- Job: upper frame plate of a spraying drone. It closes the body over the tank and carries battery and electronics.
- Datum: craft's axis, nose toward −Y.
- Twelve posts below, M4: 156 mm out, 26.5 mm to each side of 0°, 60° and so on. Nose strap, M4: (±7.5, −164).
- Battery tray, M4: (±66, ±66). In a hard landing the pack presses with 405 N.
- Circuit board, M3: radius 50 at 30°, 150°, 210°, 330°, and (±30, −127).
- Canopy rim: radius 171, flat at y = 167, nose at −178, 70 mm wide with sides at 45°, on a 6 mm foam seal that the shut canopy presses to 4 mm.
- Hinge, M4: (±12.5, 184.8). Rubber stops, M4: (±26, 202.8).
- Filler cap, 70 mm across, at (0, 246), turned by hand.
- Aerial, 1/4 inch thread: radius 183 at 30°.
- Sealed lead ways: 25 mm at radius 151 behind each arm; 18 mm at (0, −147).
- Tank roof 4 mm below.
- 600 a year.

With the tank 4 mm below, there is no room for loose nuts, so studs, standoffs and hinge nuts press into the plate. I use 6061-T6 sheet, 2.5 mm thick, laser-cut with all its holes and anodised.

Treated as a disc held at the posts, the plate sees about 30 MPa from the battery's 405 N, and perhaps three times that at the edge of a hole. That is well under the alloy's 275 MPa.

The outline follows the canopy's rim 1.5 mm further out, so the foam seal is backed over its whole width. Two pieces stick out. At the tail a 66 mm wide tongue carries the hinge and both stops, and a curved notch keeps it 7 mm clear of the filler cap. At 30° an 18 mm wide ear carries the aerial outside the seal.

The model, in FreeCAD:

```python
"""Deck."""

import math
import FreeCAD as App
import Part
from FreeCAD import Vector

ARM_ANGLES = [-60, -120, 180, 120, 60, 0]  # arms 1 to 6
DECK_Z, DECK_T = 351, 2.5
SEAL_T = 4
DECK_LIP = 1.5  # the deck and the seal stand out so far round the canopy's rim
DECK_TOP = DECK_Z + DECK_T
RIM_Z = DECK_TOP + SEAL_T
CLEAR = {3: 3.4, 4: 4.5, 5: 5.5}  # clearance holes
CLINCH_HOLE = {3: 4.2, 4: 5.4}
CANOPY_R = 171
CANOPY_LEAN = 11
BAND_FRONT = 178
BAND_HALF = 35
TAIL_FLAT = 167  # the flat at the canopy's tail, where the hinge sits
FILLER_Y = 246
POST_X = 156
POST_Y = 26.5
STRAP_SCREWS = [(-7.5, -164), (7.5, -164)]
NOSE_WAY_Y = -147
CANOPY_OPEN = 70
HINGE_KNUCKLE = 11
HINGE_HOLES = [(12.5, -12.5), (12.5, 12.5)]
STOP_X = 26
STOP_POST = 20
FOOT_TIP = 8.4
FOOT_H = 8
FOOT_ROUND = 0.6
FILLER_CAP_D = 70
WAY_R = 151
GROMMET = (25, 29)
SMALL_GROMMET = (18, 21)
BOARD_SCREW_R = 50
BOARD_SCREWS_AT = [30, 150, 210, 330]
MAIN_Y = -127
MAIN_EAR_X = 30
TRAY_POST = 66
AERIAL_ANGLE = 30
AERIAL_R = 183


def sin(degrees):
    return math.sin(math.radians(degrees))


def cos(degrees):
    return math.cos(math.radians(degrees))


def tan(degrees):
    return math.tan(math.radians(degrees))


def polar(r, degrees, across=0):
    return (r * cos(degrees) - across * sin(degrees), r * sin(degrees) + across * cos(degrees))


POSTS = [polar(POST_X, a, y) for a in ARM_ANGLES for y in (-POST_Y, POST_Y)]
WAYS = [polar(WAY_R, a) for a in ARM_ANGLES]
TRAY_POSTS = [(x, y) for x in (-TRAY_POST, TRAY_POST) for y in (-TRAY_POST, TRAY_POST)]
BOARD_SCREWS = [polar(BOARD_SCREW_R, a) for a in BOARD_SCREWS_AT]
MAIN_SCREWS = [(x, MAIN_Y) for x in (-MAIN_EAR_X, MAIN_EAR_X)]
HINGE_Z = DECK_TOP + HINGE_KNUCKLE / 2
HINGE_Y = TAIL_FLAT + (HINGE_KNUCKLE / 2 + (RIM_Z - HINGE_Z) * sin(CANOPY_LEAN)) / cos(CANOPY_LEAN)
HINGE_SCREWS = [(x, HINGE_Y + y) for y, x in HINGE_HOLES]
OPEN_SLOPE = 90 + CANOPY_LEAN - CANOPY_OPEN  # of the tail wall, as it lies on the two rubber stops
STOP_RISE = DECK_TOP + STOP_POST + FOOT_H - FOOT_ROUND - HINGE_Z
STOP_Y = HINGE_Y + FOOT_TIP / 2 - FOOT_ROUND + (STOP_RISE * cos(OPEN_SLOPE) + FOOT_ROUND - HINGE_KNUCKLE / 2) / sin(OPEN_SLOPE)
STOPS = [(-STOP_X, STOP_Y), (STOP_X, STOP_Y)]
AERIAL_AT, AERIAL_HOLE = polar(AERIAL_R, AERIAL_ANGLE), 6.5  # SMA bulkhead


def rim_outline(inset=0):
    """The canopy's rim in plan."""
    disc = Part.makeCylinder(CANOPY_R - inset, DECK_T)
    disc.rotate(Vector(0, 0, 0), Vector(0, 0, 1), 90)  # the seam goes with the piece cut off at the tail
    half, front = BAND_HALF - inset * tan(22.5), BAND_FRONT - inset
    points = [(-half, -front), (half, -front), (half + 30, 30 - front), (-half - 30, 30 - front), (-half, -front)]
    nose = Part.Face(Part.makePolygon([Vector(x, y, 0) for x, y in points])).extrude(Vector(0, 0, DECK_T))
    tail_cut = Part.makeBox(200, 20, DECK_T, Vector(-100, TAIL_FLAT - inset, 0))
    return disc.fuse(nose).cut(tail_cut)


def slot(start, end, width):
    """A slot along x, from centre to centre."""
    r = width / 2
    a, b = Vector(start, -r, 0), Vector(end, -r, 0)
    c, d = Vector(end, r, 0), Vector(start, r, 0)
    edges = [
        Part.LineSegment(a, b).toShape(),
        Part.Arc(b, Vector(end + r, 0, 0), c).toShape(),
        Part.LineSegment(c, d).toShape(),
        Part.Arc(d, Vector(start - r, 0, 0), a).toShape(),
    ]
    return Part.Face(Part.Wire(edges)).extrude(Vector(0, 0, DECK_T))


# the tail carries the hinge and its stops, and clears the filler cap
tail_w = 2 * STOP_X + 14
tail = Part.makeBox(tail_w, 60, DECK_T, Vector(-tail_w / 2, STOP_Y + 7 - 60, 0))
tail = tail.makeFillet(7, [e for e in tail.Edges if e.BoundBox.ZLength > DECK_T / 2])
filler = Part.makeCylinder(FILLER_CAP_D / 2 + 7, DECK_T, Vector(0, FILLER_Y, 0))

aerial = slot(AERIAL_R - 40, AERIAL_R, 18)
aerial.rotate(Vector(0, 0, 0), Vector(0, 0, 1), AERIAL_ANGLE)

deck = rim_outline(-DECK_LIP).fuse(tail).cut(filler).fuse(aerial).removeSplitter()

holes = []
for places, d in ((POSTS + STRAP_SCREWS, CLEAR[4]), (WAYS, GROMMET[0]), ([(0, NOSE_WAY_Y)], SMALL_GROMMET[0]), (TRAY_POSTS + STOPS, 4),
                  (BOARD_SCREWS + MAIN_SCREWS, CLINCH_HOLE[3]), (HINGE_SCREWS, CLINCH_HOLE[4]), ([AERIAL_AT], AERIAL_HOLE)):
    for x, y in places:
        holes.append(Part.makeCylinder(d / 2, DECK_T + 2, Vector(x, y, -1)))

result = deck.cut(holes)
Part.show(result)
```
